Lower half of a motor's terminal box, 2,000 a year. The origin is under the middle of its floor; the cable comes from -x.

- Floor, on a flat iron pad: M5 screws at (3, -9), (41, -9), (3, 35) and (41, 35), M4 at (-20, -11.5) and (-20, 18.5), M6 earth at (22, 35), a 20 mm grommet hole at (27, 8), a 4.2 hole for a clinch nut at (18, -30).
- Cable gland: 35 mm hole in the -x wall, 40 above the floor.
- Lid: meets the base on a plane 43 above the middle of the floor, rising 26.5° toward -x. Its skirt measures 138.6 x 119.6 inside, seen from above. Four standoffs, 7.1 across, sit on 136 x 102 in that plane, with a foam seal between.

Fitters work inside with spanners. It gets coolant splash and knocks, and must conduct to earth.

A drawn steel shell has no seams to leak and conducts to earth. I use DC01, 1.2 thick, drawn from a laser-cut blank, struck again at the rim, then trimmed and pierced. It is painted with the finished motor.

The floor measures 119 x 98. The walls lean out 2.5°, with a 7 mm radius at the floor, so the sheet can flow. The 2.5 mm radius at the rim is only twice the sheet, and a draw this deep over so tight an edge is likely to tear. So the drawing die gets a 6 mm edge, five times the sheet, and a second stroke sets the rim to 2.5 before it is trimmed. The slanted rim makes the cable wall about 74 high, which leaves room above the 35 mm hole. The opposite wall is only 13 high, so a spanner gets in from that side.

The upright corners have a 20 mm radius. That eases the draw and also makes space: the rim widens there, and the four standoff holes fit outside the wall. Square corners would run through them.

The rim is 137.4 x 118.4 seen from above, 0.6 mm inside the lid's skirt all round.

The model, in CadQuery:

```python
"""Box base."""

from math import cos, radians, sin, tan
import cadquery as cq

CLEARANCE = {2.5: 2.9, 3: 3.4, 4: 4.5, 5: 5.5, 6: 6.6, 8: 9}
SHEET_T = 1.2
BOX_L, BOX_W, BOX_CORNER_R, BOX_FLOOR_R, BOX_DRAFT, DIE_R = 119, 98, 20, 7, 2.5, 2.5
RIM_H = 43
RIM_SLANT = 26.5
RIM_L = 141
RIM_W = 122
RIM_R = 7
LIP_GAP = 0.6
LID_SCREWS = (136, 102)
ENTRY_D, ENTRY_H = 35, 40
STANDOFF_D = 7.1
BOX_SPOTS, BOX_SCREW = [(3, -9), (41, -9), (3, 35), (41, 35)], (5, 10)
EARTH_SPOT, EARTH_SCREW = (22, 35), (6, 12)
LEAD_SPOT = (27, 8)
GROMMET_HOLE = 20
BLOCK_SPOT = (-20, 3.5)
STUD_PITCH = 30
BLOCK_SCREW = (4, 16)
BLOCK_SPOTS = [(BLOCK_SPOT[0], BLOCK_SPOT[1] + side * STUD_PITCH / 2) for side in (-1, 1)]
STRIP_SPOT = (18, -30)
STRIP_SCREW = (2.5, 10)
CLINCH = {2.5: (4.2, 6.3, 1.5)}  # shank, body, height


def slope(angle):
    return tan(radians(angle))


NECK_SCREWS = [*((spot, BOX_SCREW[0]) for spot in BOX_SPOTS), *((spot, BLOCK_SCREW[0]) for spot in BLOCK_SPOTS), (EARTH_SPOT, EARTH_SCREW[0])]
RIM = cq.Plane(
    origin=(0, 0, RIM_H),
    xDir=(cos(radians(RIM_SLANT)), 0, -sin(radians(RIM_SLANT))),
    normal=(sin(radians(RIM_SLANT)), 0, cos(radians(RIM_SLANT))),
)
ENTRY = cq.Plane(
    origin=(-BOX_L / 2 - ENTRY_H * slope(BOX_DRAFT), 0, ENTRY_H),
    xDir=(0, 1, 0),
    normal=(-1, 0, -slope(BOX_DRAFT)),
)


def base_form(inset):
    """All that lies within the base's outer skin (inset 0) or its inner skin (inset SHEET_T), and above its rim."""
    sections = []
    for z in (inset, 2.5 * RIM_H):
        grow = z * slope(BOX_DRAFT) - inset
        section = cq.Sketch().rect(BOX_L + 2 * grow, BOX_W + 2 * grow).vertices().fillet(BOX_CORNER_R + grow)
        sections.append(section.moved(cq.Location(cq.Vector(0, 0, z))))
    above_rim = (
        cq.Workplane(RIM)
        .workplane(offset=inset - SHEET_T)
        .box(2 * BOX_L, 2 * BOX_W, 2 * RIM_H, centered=(True, True, False))
    )
    form = (
        cq.Workplane("XY")
        .placeSketch(*sections)
        .loft(ruled=True)
        .faces("<Z")
        .edges()
        .fillet(BOX_FLOOR_R - inset)
        .union(above_rim)
    )
    # The edges where the drawn wall meets the flat of its rim
    flat = form.faces(cq.selectors.DirectionSelector(RIM.zDir * -1)).val()
    return form.newObject(flat.innerWires()[0].Edges()).fillet(DIE_R + inset)


BASE_RIM = (RIM_L - 2 * (SHEET_T + LIP_GAP), RIM_W - 2 * (SHEET_T + LIP_GAP), RIM_R - SHEET_T - LIP_GAP)
FLOOR_HOLES = [(LEAD_SPOT, GROMMET_HOLE), (STRIP_SPOT, CLINCH[STRIP_SCREW[0]][0]), *((spot, CLEARANCE[d]) for spot, d in NECK_SCREWS)]

base = (
    cq.Workplane("XY")
    .rect(BASE_RIM[0], BASE_RIM[1])
    .extrude(2 * RIM_H)
    .edges("|Z")
    .fillet(BASE_RIM[2])
    .intersect(base_form(0))
    .cut(base_form(SHEET_T))
)
for spot, d in FLOOR_HOLES:
    base = base.cut(cq.Workplane("XY").center(*spot).circle(d / 2).extrude(2 * SHEET_T, both=True))
base = base.cut(cq.Workplane(ENTRY).circle(ENTRY_D / 2).extrude(2 * SHEET_T, both=True))
base = base.cut(
    cq.Workplane(RIM)
    .rarray(*LID_SCREWS, 2, 2)
    .circle(STANDOFF_D / 2)
    .extrude(2 * SHEET_T, both=True)
)

result = base
```
